Two upright walls carry each driverless vehicle between its floor plate and its top plate. Positions are (along the vehicle from mid-length, height above ground), in mm.

- Floor plate's top at 36, top plate's underside at 312; M6 screws come down at 0, ±280 and ±560.
- Bogie pivot: 25 mm spigot at (−200, 130), up to 6.4 kN, acting 80 mm outboard. A 20 mm pin on the bogie, at (−315, 166), must limit its rock to ±2°.
- Wheel motor, 130 across at (0, 100), passes through and moves 7 up and down.
- Castors at ±480 swing through the wall, up to 155 high.
- The rear castors' cross plate, top at 175, is held by M6 screws from below at 458 and 502; up to 4.5 kN upward.
- A battery 220 wide and 180 high, centred at 222 on the floor plate, slides out sideways.
- Cable bushes for 40 mm holes at (−190, 252) and (40, 252).
- Scanners need the wall to end within ±605.
- 48 a year.

Nearly everything here is an opening in a flat plate, so I laser cut it from 12 mm S235 and weld it into the chassis. The thickness leaves 3 mm beside each M6 thread in the edges.

The plate is 1200 × 276 mm. The pivot hole is reamed to 25 mm and bears 6400/(25 × 12) = 21 MPa. The 80 mm offset also bends the wall sideways with 510 N m, which a load test must prove. The bogie's pin is 120.5 mm from the pivot, so 2° moves it 4.2 mm each way; a 28.5 mm hole makes the stop without another piece.

The battery's opening is 232 wide and reaches 226 high, which leaves 6 mm at each side and 10 mm above. Over the rear castor a strip 49 mm deep remains under a slot. Taken as a simple beam across the 210 mm opening, it bends with 2250 N × 83 mm at the bridge's screws. Their threads leave a modulus of about 3,200 mm³ there, which gives about 60 MPa.

The face holes go straight through, so one piece serves left and right.

CAD program (build123d, mm):

```python
"""Chassis wall."""

import math
from functools import cache
from types import SimpleNamespace as Sizes
from build123d import *

def grid(xs, ys):
    return [(x, y) for x in xs for y in ys]


def both(*values):
    return [side * value for value in values for side in (-1, 1)]


PITCH = {3: 0.5, 4: 0.7, 5: 0.8, 6: 1, 8: 1.25, 10: 1.5, 12: 1.75, 16: 1.5, 20: 1.5, 22: 1}  # fine from M16: glands and panel mounts
CORE = {3: 2.5, 4: 3.3, 5: 4.2, 6: 5, 8: 6.8, 10: 8.5, 12: 10.2}
BASE_H = 322
SKIRT_Z = 30
FLOOR_T = 6
TOP_T = 10
WALL_T = 12
FLOOR_Z, TOP_Z = SKIRT_Z + FLOOR_T, BASE_H - TOP_T
WALL_Y = 600
ARCH_Y0, ARCH_Y1 = 375, 585  # room for the castors to swing
BATTERY_WAY, WALL_LEADS = (232, 226), [(-190, 252), (40, 252)]  # width and top of the opening that the battery slides out through; holes for leads
BUSH_HOLE = 40
TOP_SCREW_Y = (-560, -280, 0, 280, 560)
BOGIE_ROCK = 2
PIVOT = (-200, 130)
PIVOT_SPIGOT = 25
BOGIE_STOP = (-315, 166)
BOGIE_STOP_D = 20
BOGIE_STOP_HOLE = round(BOGIE_STOP_D + 2 * math.dist(BOGIE_STOP, PIVOT) * math.radians(BOGIE_ROCK) + 0.05, 1)
CASTOR_H = 155
CASTOR_Y = 480
BRIDGE_T = 20
BRIDGE_Z = CASTOR_H + BRIDGE_T
BASE_BATTERY = Sizes(size=(420, 220, 180), at=(0, 222), screws=2)
DOWN = (Align.CENTER, Align.CENTER, Align.MAX)


def on(points, z):
    """Places on a face that looks up."""
    return [Pos(x, y, z) for x, y in points]


def facing(way, *points, x=None):
    """Places on a face that looks any other way."""
    return [Location(Plane(point, x_dir=x, z_dir=way)) for point in points]


def drill(places, d, depth):
    with Locations(*places):
        Cylinder(d / 2, depth, align=DOWN, mode=Mode.SUBTRACT)


def tap(places, d, depth):
    """A blind thread, with three pitches of core hole below it."""
    drill(places, d, depth)
    drill(places, CORE[d], depth + math.ceil(3 * PITCH[d]))


@cache
def make_chassis_wall():
    """x runs along the base, y is the height above the ground."""
    with BuildPart() as wall:
        with BuildSketch():
            with Locations((0, (FLOOR_Z + TOP_Z) / 2)):
                Rectangle(2 * WALL_Y, TOP_Z - FLOOR_Z)
            for y, width, top in ((0, 160, 190), *[(y, ARCH_Y1 - ARCH_Y0, BRIDGE_Z) for y in both(CASTOR_Y)], (BASE_BATTERY.at[1], *BATTERY_WAY)):
                with Locations((y, 0)):
                    RectangleRounded(width, 2 * top, 15, mode=Mode.SUBTRACT)
            with Locations(*grid(both(CASTOR_Y), [252])):
                SlotOverall(190, 56, mode=Mode.SUBTRACT)
        extrude(amount=WALL_T)
        drill(on([PIVOT], WALL_T), PIVOT_SPIGOT, WALL_T)
        drill(on([BOGIE_STOP], WALL_T), BOGIE_STOP_HOLE, WALL_T)
        drill(on(WALL_LEADS, WALL_T), BUSH_HOLE, WALL_T)
        tap(facing((0, 1, 0), *[(y, TOP_Z, WALL_T / 2) for y in TOP_SCREW_Y]), 6, 13)
        tap(facing((0, -1, 0), *[(CASTOR_Y + y, BRIDGE_Z, WALL_T / 2) for y in both(22)]), 6, 13)
    return wall.part


result = make_chassis_wall()
```
